The lid of a bench shaker is opened by a gloved hand many times a day and needs a grip on its front wall. The wall is flat, 3 mm thick and 48 mm high, with two 3.4 mm screw holes 91 mm apart, reached from inside the lid. Lifting takes only about 2 N, but a careless pull or push can reach 50 N. The grip may stand out up to 30 mm, gets wiped with 75% ethanol and must not feel hot when a heated plate inside the lid is at 60 °C; we make 1,500 a year.

A bow lets several gloved fingers in and has no corner to catch a sleeve. The opening is 84 mm long and 17.5 mm high at the middle, and the whole bow stands out 21.5 mm.

Glass-filled nylon is stiff enough to stay slim and passes little heat. The middle is 4 mm thick and about 8.5 mm wide with 1.7 mm rounded edges. Taken as a simple beam, 50 N x 84 mm / 4 gives 1,050 N mm, or about 54 MPa on a 19.5 mm³ section. The stiff ends lower that further.

Towards the feet the bow thickens, which would sink and warp in moulding. Slots 3.2 mm wide core the legs from the wall side, where they are hardly seen, and draw in the mould's opening direction.

Each foot has a 4 mm hole, 4 mm deep, for a 3 mm long M3 brass insert. The screws come from inside, so the front stays smooth for wiping.

The model, in CadQuery:

```python
"""Handle, lying on its back: the lid wall's outer face is z = 0, and the bow stands out from it along +z."""

import cadquery as cq


def both_sides(*points):
    return [(side * x, y) for x, y in points for side in (-1, 1)]


INSERT_D, INSERT_L = 4, 3  # M3 inserts, in holes 1 deeper
HANDLE_SPAN, HANDLE_INSIDE, HANDLE_H, HANDLE_T, HANDLE_W, HANDLE_R = 110, 84, 21.5, 4, 9, 1.7
HANDLE_SCREWS = both_sides((45.5, 0))


def arch(span, height, grow=0):
    """The room under an arc over this span, grown by so much all round."""
    radius = (span ** 2 / 4 + height ** 2) / (2 * height)
    return cq.Workplane("XZ", origin=(0, 0, height - radius)).circle(radius + grow).extrude(30, both=True)


def handle_bow():
    return (
        cq.Workplane("XY")
        .rect(HANDLE_SPAN + 2, HANDLE_W)
        .extrude(HANDLE_H + 1, taper=0.7)
        .intersect(arch(HANDLE_SPAN, HANDLE_H))
        .cut(arch(HANDLE_INSIDE, HANDLE_H - HANDLE_T))
        .edges()
        .filter(lambda edge: edge.Length() > HANDLE_INSIDE)
        .fillet(HANDLE_R)
    )


# the thick ends are cored from the wall side
cores = (
    cq.Workplane("XY")
    .pushPoints(both_sides((34, 0)))
    .slot2D(15, 3.2)
    .extrude(HANDLE_H, taper=1)
    .intersect(arch(HANDLE_SPAN, HANDLE_H, -3))
)
inserts = cq.Workplane("XY").pushPoints(HANDLE_SCREWS).circle(INSERT_D / 2).extrude(INSERT_L + 1)

result = handle_bow().cut(cores).cut(inserts)
```
